Moving part of a four-pole, 400 V contactor, 6,000 a year. An armature pulls it back 4 mm; it takes four contact bridges along and works an interlock.

Datum, contactor open: centre of the armature's back; x across poles, z forward.
- Armature: 15.75 to 16.25 thick in x (0.5 mm laminations), with a 2.1 hole along x at z -3 for a 2 × 22 spring pin.
- Bridges at x ±6.6 and ±19.8, undersides at z 17: neck 5 wide, 9.4 long, 1.9 thick; ends 7 wide with 5 mm tips 1 mm below. They go in along y. Each has a 4.6 mm spring, 3.6 bore, 8.1 long, pressing with up to 4.9 N.
- Housing: deck underside at z 4 is the open stop, with openings 11.1 × 9.4 (y). Side walls at x ±25.7.
- Lid: front at z 31, where the posts end flush; openings 11.2 × 9.5 (y).
- Interlock pin at either side: axis z -0.7, 4.9 diameter, 45° cone 1.95 long, tip at x 23.8. Push it out at least 1.4.
- Switch plunger at (20, -2.5), z -1.7.

Hot arcs nearby.

The carrier insulates four poles from each other beside arcs, so it is glass-filled PA6 V0, moulded in one piece.

A crossbar 4 mm high stops against the deck and covers the switch plunger. Its ends, at x ±25.3, slope 45° over 3 mm. They meet the pin's cone after 1.7 mm and push it 1.5 mm by the end of the stroke. Both ends are alike, so one part serves either side of the pair.

Four posts, 10.7 × 9 mm, run in the deck with 0.2 mm a side. Each window is 5.4 wide, which guides the bridge's 5 mm neck. Its top 4 mm widens to 7.4, so the 7 mm ends pass through there and the bridge then drops into place. A 3.2 mm peg centres the spring.

Two legs, 2.6 thick and 16.5 apart, straddle the armature. The mould opens along y, which forms the windows without slides. The pin's hole runs along x, so it is drilled to 2 mm afterwards.

CAD program (CadQuery, mm):

```python
"""Carrier. A crossbar with four windowed posts; its sloping ends drive the interlock pin.

The brief's datum, the centre of the armature's back, is at z = 51 (BAR_Z) here; the axes point the same way.
"""

from math import radians, tan
import cadquery as cq

DRAFT = 0.5
CASE_W = 56
DECK_Z = 55
LID_Z = 82
POLE_PITCH = 13.2
POLE_XS = [(i - 1.5) * POLE_PITCH for i in range(4)]
POLES = [(x, 0) for x in POLE_XS]
STROKE = 4
OVERTRAVEL = 1
CORE_STACK = 16
BAR_Z = 51
CROSS_PIN_Z = 48
STACK_ROOM = CORE_STACK + 0.5  # a stack may be half a lamination out
FORK_T = 2.6
CONTACT_Z = 63
TIP_H = 1
BRIDGE_Z = CONTACT_Z + 2 * TIP_H + STROKE - OVERTRAVEL
POST_W, POST_T, WINDOW_Z = 10.7, 9, 78

drilled = True

end, fork = CASE_W / 2 - 2.7, (STACK_ROOM + FORK_T) / 2

# one half of the thickness: crossbar, then posts and forks rooted in it
part = (
    cq.Workplane("XZ")
    .polyline([(3 - end, BAR_Z), (end - 3, BAR_Z), (end, BAR_Z + 3), (end, DECK_Z), (-end, DECK_Z), (-end, BAR_Z + 3)])
    .close()
    .extrude(POST_T / 2, taper=DRAFT)
)
for w, z0, z1, xs in (
    (POST_W, DECK_Z - 0.5, LID_Z, POLE_XS),
    (FORK_T, BAR_Z - 6.5, BAR_Z + 1, (-fork, fork)),
):
    part = part.union(
        cq.Workplane("XZ")
        .pushPoints([(x, (z0 + z1) / 2) for x in xs])
        .rect(w, z1 - z0)
        .extrude(POST_T / 2, taper=DRAFT)
    )

# windows, widest at the outer face and narrowing to their nominal size at mid-thickness
flare = POST_T * tan(radians(DRAFT))
for w, z0, z1 in (
    (5.4, DECK_Z, BRIDGE_Z - 3),
    (5.4, BRIDGE_Z, WINDOW_Z - 2),
    (7.4, WINDOW_Z - 4, WINDOW_Z),
):
    part = part.cut(
        cq.Workplane("ZX", origin=(0, -POST_T / 2, 0))
        .pushPoints([((z0 + z1) / 2, x) for x in POLE_XS])
        .rect(z1 - z0 + flare, w + flare)
        .extrude(POST_T / 2, taper=DRAFT)
    )

part = part.mirror("XZ", union=True)

# spring pegs
part = part.union(
    cq.Workplane("XY", origin=(0, 0, WINDOW_Z - 1.2)).pushPoints(POLES).circle(3.2 / 2).extrude(2.2)
)

if drilled:
    part = part.cut(
        cq.Workplane("YZ", origin=(-CASE_W / 4, 0, CROSS_PIN_Z)).circle(2 / 2).extrude(CASE_W / 2)
    )

result = part
```
